We need the fixed jaw of a pipe wrench, 10,000 a year, replaceable on site with a hammer and punch. It sits on a flat iron seat 36 mm wide, and everything is measured from the seat's front edge. A 12 mm slot, open at the front, runs down the middle: 27 mm deep for the first 18 mm, then rising to the seat on a 40 mm radius. An 8 mm pin crosses the slot 12.5 mm below the seat and 17 mm back. The sliding shank passes 75 mm back. Steel pipe of 27 to 89 mm presses down with 21 kN and drags the jaw backward with 6.5 kN; on the return stroke the pipe must slip. Expect mud and little oil.

The seat should take the 21 kN and the slot the drag, so the jaw is a block with a lug beneath. The block is 33 mm wide, 19 mm high and about 64 mm long, which puts under 20 MPa on the iron and stays clear of the shank.

The lug is 11.6 mm thick and follows the slot's curve with 0.2 mm of play, so the drag ends on that curve and on the pin. Its hole is 8.4 mm, which lets the block bed down before the pin touches.

It is drop forged in 42CrMo4, with seat, lug and teeth milled. The body is hardened to 40 HRC for toughness and the teeth to 56. They stand at 4 mm pitch, steep on the front flank to hold the pipe as it drags backward, shallow behind to let it skip.

CAD program (CadQuery, mm):

```python
"""Heel jaw. The origin is the middle of the seat's front edge; +X points down into the slot, +Y back along the seat."""

import math
import cadquery as cq

SLOT_W, SLOT_DEPTH, PIN_AT = 12, 27, (12.5, 17)  # the pin's place: below the seat, and back from its front edge
SLOT_R, SLOT_RUN = 40, 18  # the slot ends in an arc that backs the pin against the heel's side thrust
JAW_W, FORGE_DRAFT, FACE_STOCK, GRIND_STOCK = 33, 7, 3, 0.4
TEETH, TOOTH_PITCH, TOOTH_ANGLE, TOOTH_RAKE, TOOTH_LAND = 14, 4, 76, 26, 0.2
BACK_SLOPE = math.tan(math.radians(TOOTH_ANGLE - TOOTH_RAKE))
TOOTH_DEPTH = (TOOTH_PITCH - TOOTH_LAND) / (math.tan(math.radians(TOOTH_RAKE)) + BACK_SLOPE)
TOOTH_BACK = TOOTH_DEPTH * BACK_SLOPE
HEEL_FRONT, HEEL_L, HEEL_H, HEEL_FIRST, HEEL_R, HEEL_EDGE = -1, 63, 19, 3, 4, 1.5
HEEL_OUTLINE = [(x, y, HEEL_R) for x, y in ((-HEEL_H - FACE_STOCK, HEEL_FRONT), (FACE_STOCK, HEEL_FRONT), (FACE_STOCK, HEEL_L), (-HEEL_H - FACE_STOCK, HEEL_L))]
LUG_PLAY, LUG_DEPTH, LUG_L, LUG_STOCK, LUG_BLEND = 0.2, 24, 52, 1, 2
LUG_T = SLOT_W - 2 * LUG_PLAY
LUG_OUTLINE = [(-10, HEEL_FRONT, 3), (LUG_DEPTH, HEEL_FRONT, 3), (LUG_DEPTH, 41, 18), (10, LUG_L + 2, 12), (-10, LUG_L + 2, 3)]
PIN_D = 8
LUG_HOLE = PIN_D + 2 * LUG_PLAY  # the pin is tight in the handle's cheeks and passes free through the lug, so the heel beds on its seat


def outline(corners):
    """The face inside its rounded corners."""
    points = [(x, y) for x, y, _ in corners]
    shape = cq.Sketch().polygon(points + points[:1])
    for x, y, r in corners:
        shape = shape.reset().vertices(cq.selectors.NearestToPointSelector((x, y, 0))).fillet(r)
    return shape.reset()


def drafted(face, height, draft, edge):
    """The face raised with draft, its far edge rounded."""
    return cq.Workplane().placeSketch(face).extrude(height, taper=draft).faces(">Z").edges().fillet(edge)


def tooth_gaps():
    """The gaps in the jaw face, from the first tooth up. The steep flanks look toward -Y."""
    gaps = cq.Workplane(origin=(-HEEL_H, HEEL_FIRST, 0))
    for k in range(TEETH):
        y = k * TOOTH_PITCH
        gaps = gaps.polyline([(0, y), (TOOTH_DEPTH, y + TOOTH_BACK), (0, y + TOOTH_PITCH - TOOTH_LAND)]).close()
    return gaps.extrude(JAW_W, both=True)


def heel_forging():
    heel = drafted(outline(HEEL_OUTLINE), JAW_W / 2 + GRIND_STOCK, FORGE_DRAFT, HEEL_EDGE)
    lug = drafted(outline(LUG_OUTLINE), LUG_T / 2 + LUG_STOCK, FORGE_DRAFT, LUG_STOCK)
    # the blend runs where the lug meets the heel, above the parting plane
    seam = cq.selectors.BoxSelector((-2, HEEL_FRONT - 1, 0.5), (FACE_STOCK, LUG_L + 3, LUG_T / 2 + LUG_STOCK + 0.2))
    return heel.union(lug).edges(seam).fillet(LUG_BLEND).mirror("XY", union=True)


# the lug follows the slot
lug = (
    cq.Workplane()
    .moveTo(SLOT_DEPTH - SLOT_R, SLOT_RUN - SLOT_R)
    .slot2D(2 * SLOT_R + 2 * (SLOT_R - LUG_PLAY), 2 * (SLOT_R - LUG_PLAY), 90)
    .extrude(LUG_T / 2, both=True)
    .intersect(
        cq.Workplane(origin=(0, LUG_L - 2 * HEEL_L, -JAW_W / 2)).box(HEEL_L, 2 * HEEL_L, JAW_W, centered=False)
    )
)

heel = (
    cq.Workplane()
    .box(HEEL_H, 3 * HEEL_L, JAW_W)  # face, seat and sides
    .translate((-HEEL_H / 2, 0, 0))
    .union(lug)
    .intersect(heel_forging())
    .cut(tooth_gaps())
    .cut(cq.Workplane().moveTo(*PIN_AT).circle(LUG_HOLE / 2).extrude(JAW_W, both=True))
)

result = heel
```
